- 200,000 a year, for one-hand garden shears: the fingers' grip, fixed to the moving blade.
- Datum, in mm, shut: pivot (0, 0), x forward, y up, z = 0 the grips' mid-plane.
- Blade tang: 3.5 plate from z = 0 to 3.5, ending at x = −46; 3.2 rivets at (−23.2, −6.8) and (−40, −6.5).
- Spring: 12.5 outside, centre (−28.5, 5.5), axis at 79°, lower end 6.5 from centre.
- Opening must end at 39°, against a hook shoulder at 253° from the pivot, radius 8.5 to 14.2, z = −3.5 to 0.
- Squeezing must end 1.3° past shut, against the hook's tongue inside the spring: 5.6 wide, its end 0.4 above the spring's centre, z = −3.5 to 0.
- Latch loop: 1.6 wire, 8.6 between its legs. Its nose is centred at (−128.2, −11.7) and swings in from the tail. It holds 6 N; 2.9 of extra squeeze must free it.
- Fingers press with 300 N at x = −100.
- Presses can't fold walls inward. Outdoor use.

This grip has to hold the tang, stop the opening and catch the latch, all in one pressing of 1.8 mm S355MC sheet, the cold-forming grade, with a powder coat. The cheeks are 7.5 mm apart over their outsides, centred on the tang. The channel widens to 16 mm for the fingers and narrows to 7.5 mm again at the tail, where the loop's legs pass on either side.

A folded hook is ruled out, so the catch is a slot through both walls, open toward the tail. Its upper lip reaches 3 mm behind the nose's centre and ends in a 1.2 mm barb. The slot is 4.9 mm high, so the 1.6 mm wire can drop 2.9 mm and slip out under the barb.

The cheek on the hook's side carries a lug that reaches in to 9.4 mm from the pivot, 0.9 mm clear of the hook's boss. It meets the shoulder at 39°. The same cheek has a tongue that enters the spring.

The part in FreeCAD (millimetres):

```python
"""Lower handle."""

import FreeCAD as App
import Part
from FreeCAD import Vector
from math import cos, radians, sin, tan

PLATE = 3.5  # blade and hook, as ground
OPENING = 39  # degrees
SQUEEZE = 1.3  # degrees past the latched place, which free the loop
SPRING_L = 13
SPRING_ARM, SPRING_LEAN, SEAT_W = 29, 11, 14
TONGUE_ROOT, TONGUE_TIP, TONGUE_CORNER = 6.2, 5.6, 0.8  # a tongue enters each end of the spring
TONGUE_TRIM = 0.1  # degrees a side, by which a handle's trimmed edge stands proud at the closing stop
CHEEK_HOLE = 3.4
RIVETS = [(-23.2, -6.8), (-40, -6.5)]
BOSS_R = 8.5
STOP_ANGLE = 253
LUG_ROOT, LUG_REACH, LUG_ARC = 21, BOSS_R + 1, 36  # the lower handle's lug, which meets the hook's shoulder
SHEET, COAT_ROOM = 1.8, 0.2  # the rivets close what the coat leaves of that room
CHEEK_W = PLATE + 2 * (COAT_ROOM + SHEET)
GRIP_W, CROWN = 16, 5  # width, and rise of the rounded back
BACK = [(-6, -15.6), (-20, -15.3), (-34, -15), (-44, -14.5), (-56, -12), (-76, -9.5), (-96, -10.7),
        (-116, -15.7), (-130.5, -21.4)]
FLARE = (-43, -64)  # from cheeks to grip
TAIL_TAPER = (-100, -124)  # the lower handle narrows again to its catch
FRONT_LEAN = 8  # of the lower handle's front edge
STATIONS, MOUTH = 48, 11  # sections along a handle, and about the y that its walls reach untrimmed
STUD_R, STUD_H, STUD_PITCH = 0.8, 0.4, 2
STUD_LINES, STUD_SPREAD = 7, 17  # lines, and degrees between them round the back
STUDDED = (-66, -116)
EAR_AT = (-130.4, 11.3)
WIRE = 1.6
LOOP_L = 23
NOSE_REACH = 2.2
CATCH_SEAT, CATCH_LIP, CATCH_GAP, BARB = 0.85, 3, 4.9, 1.2  # the lip reaches over the loop's nose


def polar(reach, angle, radius=0):
    """A corner measured from the pivot."""
    return reach * cos(radians(angle)), reach * sin(radians(angle)), radius


def measured(origin, lean, x, y, radius):
    """A corner measured from an origin, along axes that are turned by lean."""
    c, s = cos(radians(lean)), sin(radians(lean))
    return origin[0] + x * c - y * s, origin[1] + x * s + y * c, radius


def by_spring(x, y, radius=0):
    return measured(polar(-SPRING_ARM, -SPRING_LEAN), -SPRING_LEAN, x, y, radius)


def by_lug(x, y, radius=0):
    return measured(polar(LUG_ROOT, STOP_ANGLE - OPENING), FRONT_LEAN, x, y, radius)


def by_catch(x, y, radius):
    return measured(EAR_AT, 0, x + NOSE_REACH, y + CATCH_SEAT - LOOP_L, radius)


def seat():
    """The spring's seat and tongue, from front to rear. The tongues meet end to end, on bare steel, as the closing stop"""
    level, slope = -SPRING_L / 2, -tan(radians(SQUEEZE / 2 + TONGUE_TRIM))
    root, tip = TONGUE_ROOT / 2, TONGUE_TIP / 2
    tongue = [(root, level), (tip, (SPRING_ARM - tip) * slope), (-tip, (SPRING_ARM + tip) * slope), (-root, level)]
    return [by_spring(SEAT_W / 2, level, 1), *(by_spring(x, y, TONGUE_CORNER) for x, y in tongue), by_spring(-SEAT_W / 2, level, 1)]


LUG = [by_lug(0, 0, 1), *(polar(LUG_REACH, STOP_ANGLE - OPENING - share * LUG_ARC, 1) for share in (0, 0.5, 1))]
CATCH = [by_catch(-CATCH_LIP, 2.5, 1), by_catch(-CATCH_LIP, -BARB, 0.9), by_catch(-WIRE * 0.7, -BARB, 0.6), by_catch(-WIRE / 2, 0, 0.8),
         by_catch(WIRE * 0.8, 0, 0.9), by_catch(WIRE * 0.8, -CATCH_GAP, 1), (-133, -16.2, 3)]
RIM = [by_lug(0, -12), *LUG, (-21, -1.3, 2), *seat(), (-42, 0.8, 20), (-52, 2.5, 8), (-62, 1.3, 30), (-78, 2.9, 90),
       (-100, 0.5, 90), *CATCH, (-138, -21, 0), (-138, -23, 0)]


def outline(corners, z=0):
    """The face within a list of rounded corners, the first of which is sharp."""
    points = [Vector(x, y, z) for x, y, _ in corners]
    edges, last = [], points[0]
    for i in range(1, len(corners)):
        point, radius = points[i], corners[i][2]
        if radius:
            back = (points[i - 1] - point).normalize()
            ahead = (points[(i + 1) % len(points)] - point).normalize()
            half_angle = back.getAngle(ahead) / 2
            setback = radius / tan(half_angle)
            start, end = point + back * setback, point + ahead * setback
            middle = point + (back + ahead).normalize() * (radius / sin(half_angle) - radius)
            edges.append(Part.LineSegment(last, start).toShape())
            edges.append(Part.Arc(start, middle, end).toShape())
            last = end
        else:
            edges.append(Part.LineSegment(last, point).toShape())
            last = point
    edges.append(Part.LineSegment(last, points[0]).toShape())
    return Part.Face(Part.Wire(edges))


def ease(x, span):
    """0 before the span, 1 after it, and a smooth step between."""
    t = min(max((x - span[0]) / (span[1] - span[0]), 0), 1)
    return t * t * (3 - 2 * t)


back_line = Part.BSplineCurve()
back_line.interpolate([Vector(x, y, 0) for x, y in BACK])
back_length = back_line.length()


def position(u):
    """The point at a share u of the back's length."""
    return back_line.value(back_line.parameterAtDistance(u * back_length))


def station(u):
    """Placement, half width and rise of a handle's section at u along its back; the section's y points to the mouth."""
    at, reach = position(u), min(u, 1 - u, 0.12)
    if reach:
        way = position(u + reach) - position(u - reach)
    else:
        way = back_line.toShape().tangentAt(back_line.parameterAtDistance(u * back_length))
    flare = ease(at.x, FLARE)
    wide = flare - ease(at.x, TAIL_TAPER)
    middle = PLATE / 2 * (1 - flare)  # the cheeks are offset, so that both grips lie in one plane
    plane = App.Placement(Vector(at.x, at.y, middle), App.Rotation(Vector(0, 0, 1), Vector(0, 0, 0), way, "ZXY"))
    return plane, (CHEEK_W + (GRIP_W - CHEEK_W) * wide) / 2, CHEEK_W / 2 + (CROWN - CHEEK_W / 2) * wide


def bow(level, half, rise, start):
    """The arc of a rounded back about a level, from a start angle to its right end."""
    ellipse = Part.Ellipse(Vector(0, level, 0), half, rise)
    return Part.ArcOfEllipse(ellipse, radians(start), radians(360)).toShape()


def lines(*points):
    """The straight edges through a section's points."""
    return Part.makePolygon([Vector(x, y, 0) for x, y in points]).Edges


def channel():
    """The folded sheet between a handle's outer and inner faces, before its rim is trimmed."""
    sections = []
    for i in range(STATIONS + 1):
        plane, half, rise = station(i / STATIONS)
        inner, depth = half - SHEET, abs(plane.Base.y - MOUTH)
        section = Part.Wire([
            bow(rise, half, rise, 180),
            *lines((half, rise), (half, depth), (inner, depth), (inner, rise)),
            bow(rise, inner, rise - SHEET, 180),
            *lines((-inner, rise), (-inner, depth), (-half, depth), (-half, rise)),
        ])
        section.Placement = plane
        sections.append(section)
    body = Part.makeLoft(sections, True, False, False, 8)
    # a round end closes its tail
    profile = Part.Wire([
        bow(rise, half, rise, 270),
        *lines((half, rise), (half, depth), (inner, depth), (inner, rise)),
        bow(rise, inner, rise - SHEET, 270),
        *lines((0, SHEET), (0, 0)),
    ])
    end = Part.Face(profile).revolve(Vector(0, 0, 0), Vector(0, -1, 0), 180)
    end.Placement = plane
    return body.fuse(end)


def studs():
    """The staggered round studs on a handle's back."""
    ball = Part.makeSphere(STUD_R)
    stud = ball.common(ball.translated(Vector(0, 0, STUD_H))).Solids[0]  # a lens, whose lower half is sunk in the sheet
    front, rear = STUDDED
    rows, placed = round(2 * back_length / STUD_PITCH), []
    for row in range(rows):
        plane, half, rise = station(row / rows)
        if rear < plane.Base.x < front:
            for line in range(row % 2, STUD_LINES, 2):
                turn = radians((line - STUD_LINES // 2) * STUD_SPREAD)
                foot = plane.multVec(Vector(half * sin(turn), rise * (1 - cos(turn)), 0))
                out = plane.Rotation.multVec(Vector(sin(turn) / half, -cos(turn) / rise, 0)).normalize()
                copy = stud.copy()
                copy.Placement = App.Placement(foot + out * (STUD_H - STUD_R), App.Rotation(Vector(0, 0, 1), out))
                placed.append(copy)
    return placed


def cheek_notches(ahead=12):
    """What is cut from the outer cheek: only the inner one, which faces the other lever, keeps its tongue and lug."""
    level, root, tip = -SPRING_L / 2, TONGUE_ROOT / 2 + 1, TONGUE_TIP / 2 + 0.2
    tongue = [by_spring(root, level), by_spring(-root, level), by_spring(-tip, 0), by_spring(tip, 0)]
    lug = [by_lug(0, -0.5), by_lug(ahead, -0.5), by_lug(ahead, 11.6), by_lug(0, 11.6)]
    return [tongue, lug]


handle = channel().common(outline(RIM, -GRIP_W).extrude(Vector(0, 0, 2 * GRIP_W)))
for notch in cheek_notches():
    handle = handle.cut(outline(notch).extrude(Vector(0, 0, GRIP_W)))
for x, y in RIVETS:
    handle = handle.cut(Part.makeCylinder(CHEEK_HOLE / 2, 2 * GRIP_W, Vector(x, y, -GRIP_W)))
handle = handle.removeSplitter()
handle = handle.multiFuse(studs())

result = handle
Part.show(result)
```
